An aircraft's 2.8 mm power tether must be gripped under a bar of its stand, so that no pull reaches the plug above. Datum: the tether's vertical axis at the level of the bar's underside. The bar is a 10 mm square tube along y, its middle at x = 9, with vertical 3.4 mm holes at y = ±13. A separate cap, 17 mm wide and 24 mm high, closes on the tether from -x; it has M3 holes at y = ±5, 9.5 mm down, and ribs 5, 10 and 15 mm down. A leg's collar begins 26 mm along the bar, and the ground is 46 mm below. The tether hangs with 13 N, and pulls with 65 N in any downward or sideways direction if it snags. Ten a year, outdoors.

The piece is half a clamp and half a bracket, with a curved mouth and fine ribs. Powder-printed nylon makes it in one, and is kind to the tether's jacket.

The groove is 2.4 mm across, so it squeezes the tether by 0.4 mm. Three ribs, 0.3 mm high, lie at 2.5, 7.5 and 12.5 mm down, between those of the cap, and make the tether weave. The face is set back so that the halves stay 0.8 mm apart along the grip and the screws press on the tether. Below the grip, a mouth of 7 mm radius eases a sideways pull. Alone, at 6.2 mm deep, it would turn the tether by only 62° and end in a sharp edge, over which a level pull would bend it the last 28°. So that edge is rounded to 3 mm radius, and the two curves together turn the tether through the full 90°. The cap's half of the mouth must have the same 3 mm round before the clamp is used: until then, a snag that pulls that way still bends the tether over a sharp edge.

A pad of 34 × 10 × 4.5 mm bolts under the bar. Across its screw holes, 65 N at 9 mm gives 6 MPa, and a sideways pull at the mouth, 24 mm down, gives 17 MPa; nylon bears both. Above, a cheek 8 mm wide keeps the tether from rubbing on the bar.

The part in CadQuery (millimetres):

```python
"""Tether saddle."""

import math
import cadquery as cq

CLEAR_M3 = 3.4
RAIL = 10
TETHER_D = 2.8
TETHER_GROOVE = 2.4
CLAMP_X = -9
CLAMP_H, CLAMP_W, CLAMP_T, CLAMP_CORNER = 24, 17, 7, 2
CLAMP_GRIP, CLAMP_GAP = 17, 0.8  # the halves stand apart along the grip, so the screws bear on the tether
CLAMP_SCREW_PITCH, CLAMP_SCREW_DROP = 10, 9.5
CLAMP_RIB_R, CLAMP_RIB_H, CLAMP_RIB_PITCH, CLAMP_RIBS = 0.8, 0.3, 5, 3
MOUTH_R, MOUTH_LIP, MOUTH_ROUND = 7, 0.8, 3
SADDLE_L, SADDLE_T, SADDLE_SCREW_PITCH, CHEEK_W, CHEEK_PLAY = 34, 4.5, 26, 8, 0.3
SADDLE_SCREWS = [(-CLAMP_X, j * SADDLE_SCREW_PITCH / 2) for j in (1, -1)]


def clamp_half(first_rib):
    """Half of the tether's clamp: its parting face is on x = 0, and the tether runs down the z axis from z = 0."""
    r, flare = TETHER_GROOVE / 2, CLAMP_H - CLAMP_GRIP - MOUTH_LIP
    sweep = math.asin(flare / MOUTH_R)
    bore = (
        cq.Workplane("XZ")
        .moveTo(0, -CLAMP_H)
        .lineTo(0, 0)
        .lineTo(r, 0)
        .lineTo(r, flare - CLAMP_H)
        .threePointArc(
            (r + MOUTH_R - MOUTH_R * math.cos(sweep / 2), flare - CLAMP_H - MOUTH_R * math.sin(sweep / 2)),
            (r + MOUTH_R - math.sqrt(MOUTH_R ** 2 - flare ** 2), -CLAMP_H),
        )
        .close()
        .revolve(360, (0, 0), (0, 1))
    )
    ribs = (
        cq.Workplane("XZ")
        .pushPoints([(r + CLAMP_RIB_R - CLAMP_RIB_H, -first_rib - n * CLAMP_RIB_PITCH) for n in range(CLAMP_RIBS)])
        .circle(CLAMP_RIB_R)
        .revolve(360, (0, 0), (0, 1))
    )
    screws = (
        cq.Workplane("YZ", origin=(0, 0, -CLAMP_SCREW_DROP))
        .rarray(CLAMP_SCREW_PITCH, 1, 2, 1)
        .circle(CLEAR_M3 / 2)
        .extrude(CLAMP_T)
    )
    other_half = cq.Workplane("XY").box(2 * CLAMP_T, 2 * CLAMP_W, 3 * CLAMP_H).translate((-CLAMP_T, 0, 0))
    gap = cq.Workplane("XY").rect(CLAMP_GAP, CLAMP_W).extrude(-CLAMP_GRIP)
    return (
        cq.Workplane("XY")
        .rect(2 * CLAMP_T, CLAMP_W)
        .extrude(-CLAMP_H)
        .edges("|Z")
        .fillet(CLAMP_CORNER)
        .cut(bore.cut(ribs))
        .faces("<Z")
        .edges(cq.selectors.RadiusNthSelector(-1))
        .fillet(MOUTH_ROUND)  # a level pull meets no sharp edge
        .cut(other_half)
        .cut(gap)
        .cut(screws)
    )


half = clamp_half(CLAMP_RIB_PITCH / 2)

# a cheek keeps the tether off the bar's side
cheek = (
    cq.Workplane("XY")
    .box(-CLAMP_X - RAIL / 2 - CHEEK_PLAY - CLAMP_GAP / 2, CHEEK_W, RAIL, centered=(False, True, False))
    .translate((CLAMP_GAP / 2, 0, 0))
    .cut(cq.Workplane("XY").circle(TETHER_D / 2).extrude(RAIL))
)

plate = (
    cq.Workplane("XY")
    .moveTo(-CLAMP_X, 0)
    .rect(RAIL, SADDLE_L)
    .extrude(-SADDLE_T)
    .edges("|Z")
    .fillet(CLAMP_CORNER)
    .cut(cq.Workplane("XY").pushPoints(SADDLE_SCREWS).circle(CLEAR_M3 / 2).extrude(-SADDLE_T))
)

result = cheek.union(half).union(plate)
```
